- Clamps two cable lugs and a copper pipe between them, and carries a screwed plug behind.
- Datum: front end, which butts on a fixed M16 stud; distances rearward.
- A 48 mm coupling nut is locked onto the first 18 mm and joins the two studs. No spanner reaches it, so the stud must be turned from its rear end.
- The fixed stud stands 47 to 49 mm out of its lug. The pipe (200.5 mm long) starts at that lug with a cup 29.5 mm wide and 68 mm deep, which clears the coupling nut (24 mm across flats); a 6 mm funnel leads on to a 17.5 mm bore; a 7 mm lug palm follows.
- Behind the palm: washers and an M16 nut, 21.3 mm together, tightened at 55 N m (17 kN). Then a plug with 33 mm of M16 thread, at 40 N m, needing 16 mm engaged.
- The rear end must offer the next connector the same stud as the front one, within 1 mm.
- Damp; 10,000 a year.

The length follows from repeating the fixed stud: pipe and palm make 207.5 mm, so the stud is 208 mm and stands out 0.5 mm more than the one it joins. At the shortest fixed stud that is 47.5 mm. Less 21.3 mm of nut and washers and a 1.5 mm point, 24.7 mm of thread is left for the plug.

The rear end has a hexagon socket, 8 mm across flats and 12 mm deep. It ends about 14 mm or more behind the nut, so the section that carries the main clamping force stays solid.

Cold-drawn stainless wire of class A2-70 resists the damp. At 17 kN the thread sees 17,200/157 = 110 MPa, against a yield of 450. Heading sinks the socket without cutting, and the thread is rolled. Both ends have a 1.5 mm chamfer, deeper than the thread, so that nuts start easily.

The part in OpenSCAD (millimetres):

```openscad
// Stud. The front end is at z = 0, and rearward is -z.

$fn = 96;

THREAD_D = 16;
STUD_L = 208;
STUD_CHAMFER = 1.5;
DRIVE_AF = 8;  // a key to ISO 2936 in the rear end turns the stud, and its coupling nut with it, onto the fixed stud
DRIVE_DEPTH = 12;

eps = 0.01;

module chamfered_rod(d, l, c) {
    r = d / 2;
    rotate_extrude()
        polygon([
            [0, 0], [r - c, 0], [r, c],
            [r, l - c], [r - c, l], [0, l]
        ]);
}

module hex_prism(af, h) {
    cylinder(r = af / 2 / cos(30), h = h, $fn = 6);
}

translate([0, 0, -STUD_L])
    difference() {
        chamfered_rod(THREAD_D, STUD_L, STUD_CHAMFER);
        translate([0, 0, -eps])
            hex_prism(DRIVE_AF, DRIVE_DEPTH + eps);
    }
```
